The forearm of a 20 kg robot hangs on this spindle and is turned by it. Levels are from the reducer's case seat, forward positive.

- Reducer output at 21, twelve M4 threads on a 57 mm circle. A clamp ring lies on it, with its floor at 44.5 and a 4 mm dowel on the same circle, midway between two threads. Its rim, 70.04 mm in bore, rises round the spindle to 49 and presses the bearing's inner ring from behind.
- Crossed roller bearing, bore 70, from 49 to 62.
- Lip seal for an 80 mm shaft, from 74 to 82.
- Forearm: face at 86.5, recess 80.08 across and 2.5 deep, eleven M6 screws and a 6 mm dowel, all on a 68 mm circle.
- Inside, a 20 mm tube turns at 5,730 rpm in a ball bearing, 42 across and 12 wide, from 70 to 82, whose outer ring must float.

Peak loads: 530 N m of bending, 137 N m of torque. The seal keeps out coolant. Make 1,500 a year.

Bearing, seal and ball bearing must run true to each other, so the spindle is turned from C45 tube and ground. The seal's track is induction-hardened, since a lip wears a groove in soft steel.

The 70 mm journal ends at a shoulder of 80 mm. The bearing's inner ring is clamped between this shoulder and the clamp ring. The spindle starts at 45, 0.5 mm clear of the clamp ring, so the screws' pull goes through the bearing ring.

Bending is no problem: 530,000 / 31,800 mm³ = 17 MPa in the journal, before the screw holes. The screws set the size. The M4 heads sink to 19 mm of grip. The M6 threads stand between them, turned by 15°, with 3 mm of wall to the outside.

The ball bearing's seat is 42.03 mm, so its ring floats. Behind it the bore is 34 mm, 7 mm clear of the tube.

The model, in CadQuery:

```python
"""A4 spindle."""

import math
import cadquery as cq

PITCH = {3: 0.5, 4: 0.7, 5: 0.8, 6: 1, 8: 1.25, 10: 1.5, 12: 1.75, 20: 1.5}  # ISO metric, coarse but for M20, which is fine
CLEAR = {3: 3.4, 4: 4.5, 5: 5.5, 6: 6.6, 8: 9, 10: 11, 12: 13.5}  # ISO 273 medium
LEAD = 0.5
DOWEL_LENGTHS = {4: 8, 5: 12, 6: 16, 8: 20, 10: 24}  # ISO 2338 m6


def polar(radius, angle):
    return radius * math.cos(math.radians(angle)), radius * math.sin(math.radians(angle))


def dowelled(d):
    """A blind hole that takes half a dowel, down from the origin."""
    r, depth = d / 2, DOWEL_LENGTHS[d] / 2 + 0.5
    drilled = depth + 1.5
    return (
        cq.Workplane("XZ")
        .polyline([(0, -drilled - 0.36 * r), (r - 0.1, -drilled), (r - 0.1, -depth), (r, -depth), (r, 0), (0, 0)])
        .close()
        .revolve(360, (0, 0, 0), (0, 1, 0))
    )


ROLL_OUTPUT_RING = (57, 12)
SUNK_HEAD = (7.5, 4.5)  # counterbores of the M4 screws: diameter; the depth is not used here
MAIN_BEARING, MAIN_BEARING_LEVEL = (70, 84, 100, 13), 49  # bore, inner ring, outside, width
RETAINER_LEVEL = MAIN_BEARING_LEVEL + MAIN_BEARING[3]
CLAMP_FLOOR = 44.5
CLAMP_DOWEL_AT = polar(ROLL_OUTPUT_RING[0] / 2, 15)
SPINDLE_D, SPINDLE_START, SPINDLE_END, SPINDLE_GRIP, TUBE_BEARING_LEVEL = 80, CLAMP_FLOOR + 0.5, 86.5, 19, 70
SPINDLE_SEAT = 42.03  # the ball bearing's outer ring floats in it
SPINDLE = [
    (17, SPINDLE_START),
    (MAIN_BEARING[0] / 2 - LEAD, SPINDLE_START),
    (MAIN_BEARING[0] / 2, SPINDLE_START + LEAD),
    (MAIN_BEARING[0] / 2, RETAINER_LEVEL),
    (SPINDLE_D / 2 - 1, RETAINER_LEVEL),
    (SPINDLE_D / 2, RETAINER_LEVEL + 1),
    (SPINDLE_D / 2, SPINDLE_END - LEAD),
    (SPINDLE_D / 2 - LEAD, SPINDLE_END),
    (SPINDLE_SEAT / 2 + 2, SPINDLE_END),
    (SPINDLE_SEAT / 2, SPINDLE_END - 2),
    (SPINDLE_SEAT / 2, TUBE_BEARING_LEVEL - 2),
    (17, TUBE_BEARING_LEVEL - 2),
]
SPINDLE_PLACES = [polar(34, 15 + 30 * k) for k in range(12)]  # a dowel and eleven screws

spindle = cq.Workplane("XZ").polyline(SPINDLE).close().revolve(360, (0, 0, 0), (0, 1, 0))

# sunk M4 screws and M6 threads, from the top face
spindle = (
    spindle.copyWorkplane(cq.Workplane("XY", origin=(0, 0, SPINDLE_END)))
    .polarArray(ROLL_OUTPUT_RING[0] / 2, 0, 360, ROLL_OUTPUT_RING[1])
    .cboreHole(CLEAR[4], SUNK_HEAD[0], SPINDLE_END - SPINDLE_START - SPINDLE_GRIP)
    .pushPoints(SPINDLE_PLACES[1:])
    .cboreHole(6 - PITCH[6], 6, 13, depth=13 + 2 * PITCH[6])
)

# dowels, one in each end
spindle = spindle.cut(
    dowelled(4).rotate((0, 0, 0), (1, 0, 0), 180).translate((*CLAMP_DOWEL_AT, SPINDLE_START))
).cut(dowelled(6).translate((*SPINDLE_PLACES[0], SPINDLE_END)))

result = spindle
```
